A floor robot's bristle roller turns at 1,250 rpm, and this part closes its free end and carries the bearing pin. All distances are along the roller's axis from the end of its core. The core is an ABS tube 18 across, with two ribs that run to its ends and stand 14.5 from the axis; its bore is 9.3 at the mouth and narrows by 0.55 degrees a side, with two opposite slots 2.1 wide, 13.8 over both and 4.2 deep. The pin is 3 across and 14 long, and must run in a fixed bush that starts 3.6 out and is 6 long. The bush's block begins 3.0 out. At the roller's driven end a flange 19 across and 2.5 thick stands 2.0 short of the gear that turns the roller, and the gear itself can shift 0.2 further, so the roller can slide 2.2 away from the block. A jam near this end puts up to 8 N across the pin. Hair wound on the roller creeps toward this end and must not reach the bush. One per robot, 50,000 a year.

Hair is the main enemy here, so the cap has a flange 30 across, half a millimetre proud of the core's ribs. A flange 19 across would clear the core's tube, but the ribs stand 5 mm higher than that, and hair wound over them could slip past it to the bush. The flange is 2.5 thick, which leaves 0.5 mm to the bearing block: free to turn, but a narrow way in only while the roller stays put. When the roller slides 2.2 mm toward its driven end, the gap opens to 2.7 mm. The designer of the driven end's cap is therefore asked to make its flange 4 mm thick, which leaves 0.7 mm of slide and a gap of 1.2 mm at most. That flange should stay 19 across: a tab of the roller's guard comes within 12 mm of the axis there, and a flange as wide as this one would rub on it.

Behind the flange a plug 8 long follows the bore's taper with 0.04 a side, room for a film of cement. ABS is chosen because the core is ABS, and one cement then bonds both. Two keys, 2 wide and 4 long, fill the core's slots and stop the cap turning if the bond is poor.

A straight 2.96 hole runs right through and grips the 3 mm pin. The pin is pressed 7.8 mm deep, and 6.2 mm stands out for the bush. With 8 N in the bush, some 8 mm from the middle of the grip, the hole's mouth sees 8 / (3 × 7.8) + 6 × 8 × 8 / (3 × 7.8²) = 2.4 MPa, which ABS bears easily. The mould parts at the flange.

CAD program (build123d, mm):

```python
"""Idle cap."""

from build123d import *

DRAFT = 0.6
CORE_BORE, RIB_R = 9.3, 14.5
CAP_KEY_W, CAP_KEY_R, CAP_KEY_L = 2, 6.8, 4


def rect(x0, x1, y0, y1, r=0):
    with BuildSketch() as sketch:
        with Locations(((x0 + x1) / 2, (y0 + y1) / 2)):
            RectangleRounded(abs(x1 - x0), abs(y1 - y0), r) if r else Rectangle(abs(x1 - x0), abs(y1 - y0))
    return sketch.sketch


def disc(d, *places):
    with BuildSketch() as sketch:
        with Locations(*(places or [(0, 0)])):
            Circle(d / 2)
    return sketch.sketch


def drafted(sketch, z0, z1, draft=DRAFT, on=Plane.XY):
    """The outline at z0, extruded to z1 and narrowing on its way by the draft."""
    solids = []
    for face in sketch.faces():
        solid = Solid.extrude(face.moved(Pos(0, 0, z0)), (0, 0, z1 - z0))
        if draft:
            flanks = [f for f in solid.faces() if abs(f.normal_at().Z) < 0.5]
            solid = solid.draft(flanks, Plane((0, 0, z0), z_dir=(0, 0, z1 - z0)), draft)
        solids.append(solid.moved(on.location))
    return Part(solids)


def pad(sketch, z0, z1, draft=DRAFT, on=Plane.XY, mode=Mode.ADD):
    add(drafted(sketch, z0, z1, draft, on), mode=mode)


def pocket(sketch, mouth, floor, draft=DRAFT, on=Plane.XY):
    pad(sketch, mouth, floor, draft, on, Mode.SUBTRACT)


def holes(d, places, z0, z1, on=Plane.XY):
    pocket(disc(d, *places), z0, z1, 0, on)


def cap_body():
    """A keyed plug, cemented in the core's bore, behind a flange against hair; z = 0 is the core's end."""
    pad(disc(CORE_BORE - 0.08), 0, -8, 0.55)
    pad(rect(-CAP_KEY_W / 2, CAP_KEY_W / 2, -CAP_KEY_R, CAP_KEY_R), 0, -CAP_KEY_L)
    pad(disc(2 * RIB_R + 1), 0, 2.5, 0)  # proud of the core's ribs, so that hair wound over them stays on the core


with BuildPart() as cap:
    cap_body()
    holes(2.96, [(0, 0)], 2.5, -8)

result = cap.part
```
